We need the bearing block for a drive wheel's swing arm on a small indoor robot. It hangs under a 4 mm steel floor plate. Take the plate's underside as z = 0, measuring downward.

- The pivot axis lies crosswise at z = 22. The floor is at z = 70; stay 30 mm clear of it.
- The arm is 39.8 mm wide over its bush flanges, with a boss of 12 mm radius, and swings 8.6° each way.
- It turns on a shoulder screw put in from the outer side: shoulder 10 × 50, thread M8 × 13.
- A swivelling castor sweeps to 28 mm ahead of the axis.

The tyre's 150 N acts 56 mm outboard of the arm's middle. Drive and braking add up to 120 N along travel. The axis must stay square to travel after refitting. Indoor dust, some damp. 1,000 a year.

The tyre's 150 N and the drive's 120 N, both 56 mm off the middle, twist the pivot with 10.8 N m, so I hold the screw in two cheeks, 40 mm apart. Over about 45 mm that is 240 N, or 2.5 MPa on the outer bore.

The fork is milled from 6061 in one piece, with both bores drilled in line. The inner cheek is 15 mm thick and takes the 13 mm thread. The outer one is 9.5 mm, so the 50 mm shoulder seats on the inner cheek and stands 0.5 mm proud outside. Tightening it cannot pinch the arm, which keeps 0.2 mm of side play.

The fork ends 12 mm past the axis, level with the arm's boss and 36 mm above the floor. Its length of 30 mm stays clear of the castor. A 1 mm lead-in guides the arm into the gap.

Four M5 threads in the 9 mm foot pull it to the plate. Two 4 mm dowels, 52 mm apart, set it square again after refitting.

CAD program (CadQuery, mm):

```python
"""Pivot fork. The inner cheek (-x) takes the shoulder screw's thread, the outer one its shoulder. It hangs under the floor plate by its foot, z = 0."""

import cadquery as cq

SIDES = (-1, 1)


def four(x, y, about=(0, 0)):
    return [(about[0] + i * x, about[1] + k * y) for i in SIDES for k in SIDES]


FLOOR_Z = 70
FLOOR_T = 4
ARM_BOSS = 12
PIVOT_Z = 48  # height above the floor, as FLOOR_Z is the plate's; kept low, so that braking takes little load off the tyre
FORK_GAP, FORK_IN, FORK_OUT, FORK_L, FORK_BASE = 40, 15, 9.5, 30, 9
FORK_FIX, FORK_DOWEL_X, DOWEL = four(12, 9), (-27.5, 24.5), (4, 10)
DOWEL_PRESS = 0.03
SHOULDER = (10, 50, 8, 13, 16, 7)  # ISO 7379: shoulder, length, thread, its length, head, its height

high = FLOOR_Z - PIVOT_Z
top = high + ARM_BOSS
gap = (
    cq.Workplane("XZ")
    .polyline(
        [
            (-FORK_GAP / 2, FORK_BASE),
            (FORK_GAP / 2, FORK_BASE),
            (FORK_GAP / 2, top - 1),
            (FORK_GAP / 2 + 1, top),  # lead-in for the arm
            (-FORK_GAP / 2 - 1, top),
            (-FORK_GAP / 2, top - 1),
        ]
    )
    .close()
    .extrude(FORK_L, both=True)
)
fork = (
    cq.Workplane("XY")
    .box(FORK_IN + FORK_GAP + FORK_OUT, FORK_L, top, centered=(False, True, False))
    .translate((-FORK_GAP / 2 - FORK_IN, 0, 0))
    .edges("|X and >Z")
    .fillet(10)
    .cut(gap)
)
for way, d in ((-1, SHOULDER[2]), (1, SHOULDER[0] + 0.03)):
    fork = fork.cut(cq.Workplane("YZ").moveTo(0, high).circle(d / 2).extrude(way * FORK_GAP))
fork = fork.faces(">X").edges(cq.selectors.RadiusNthSelector(0)).chamfer(0.4)
fork = fork.cut(cq.Workplane("XY").pushPoints(FORK_FIX).circle(2.5).extrude(2 * FORK_BASE))
fork = fork.cut(
    cq.Workplane("XY")
    .pushPoints([(x, 0) for x in FORK_DOWEL_X])
    .circle((DOWEL[0] - DOWEL_PRESS) / 2)
    .extrude(DOWEL[1] - FLOOR_T + 1)
)

result = fork
```
